The lower body of a small amphibious vehicle needs a floor and two side walls that keep water out and carry the running gear; 50 are needed a year. Measure from the belly's underside, the centreline and the stern edge. Each side takes a 100 mm round drive pad, 94 mm up and 66 mm from the stern, and four bosses with 20 mm spigots, 75 mm up and 219, 327, 519 and 711 mm from the stern. The bosses seat 143 mm from the centreline. A stern plate closes the end flush, a bow plate's front face lies at 877 mm, and the upper walls rest on the side walls at 152 mm. Cross frames stand at the four boss stations. From the frame at 219 mm to the stern plate, a second 3 mm wall stands 24 mm inside each side wall and holds the drive pad's inner end against the belt's pull. The laden vehicle weighs 139 kg and floats with about 230 mm of water above the belly. Mud and stones scrape the outside.

Floor and walls are one 3 mm sheet of 5052-H32, laser-cut and folded to a U. That leaves no seam along the two lower edges, where stones strike, and the alloy folds and welds well. The inside bend radius is 4 mm.

The outside is 286 mm wide, so the bosses seat directly on the walls, and 152 mm high. The longest unsupported bay, 219 mm at the stern, sees 2.3 kPa: 0.5 × 0.0023 × 219² / 3² is about 6 MPa, so water pressure doesn't set the thickness.

The pad holes are 100.3 mm and the boss holes 20.3 mm, which lets the spigots place the pieces for welding. All are cut in the flat. The tub is 883 mm long and runs 6 mm past the bow plate, which leaves an inside corner for a weld.

The model, in FreeCAD:

```python
"""Hull tub. The origin lies on the centreline, 212 mm under the belly and 474 mm ahead of the stern edge; y points to the stern, z up."""

import FreeCAD as App
import Part
from FreeCAD import Vector

SPROCKET_Y = 408
AXLE_Z = 306
BOGIE_Y = [-251 + 192 * k for k in range(4)]
BEAM_Z = 287
STANDOFF_Y = [*(y + 14 for y in BOGIE_Y[:3]), BOGIE_Y[3] - 70]
SHEET = 3
SHEET_R = 4
TUB_X, BELLY_Z, STEP_Z, BOW_Y, STERN_Y = 143, 212, 364, -403, 474
BOSS_SPIGOT = 20
PAD_D = 100


def trough(half_width, bottom, radius):
    """Solid block along the hull, up to the step, with its two lower long edges rounded."""
    start = BOW_Y - 6
    block = Part.makeBox(2 * half_width, STERN_Y - start, STEP_Z - bottom, Vector(-half_width, start, bottom))
    bends = [
        e for e in block.Edges
        if abs(e.CenterOfMass.z - bottom) < 0.001 and abs(abs(e.CenterOfMass.x) - half_width) < 0.001
    ]
    return block.makeFillet(radius, bends)


def cross_hole(radius, y, z):
    """Cylinder across the whole hull, through both side walls."""
    return Part.makeCylinder(radius, 2 * TUB_X + 2, Vector(-TUB_X - 1, y, z), Vector(1, 0, 0))


outside = trough(TUB_X, BELLY_Z, SHEET_R + SHEET)
inside = trough(TUB_X - SHEET, BELLY_Z + SHEET, SHEET_R)
tub = outside.cut(inside)

tub = tub.cut(cross_hole(PAD_D / 2 + 0.15, SPROCKET_Y, AXLE_Z))
for y in STANDOFF_Y:
    tub = tub.cut(cross_hole(BOSS_SPIGOT / 2 + 0.15, y, BEAM_Z))

result = tub.removeSplitter()
Part.show(result)
```
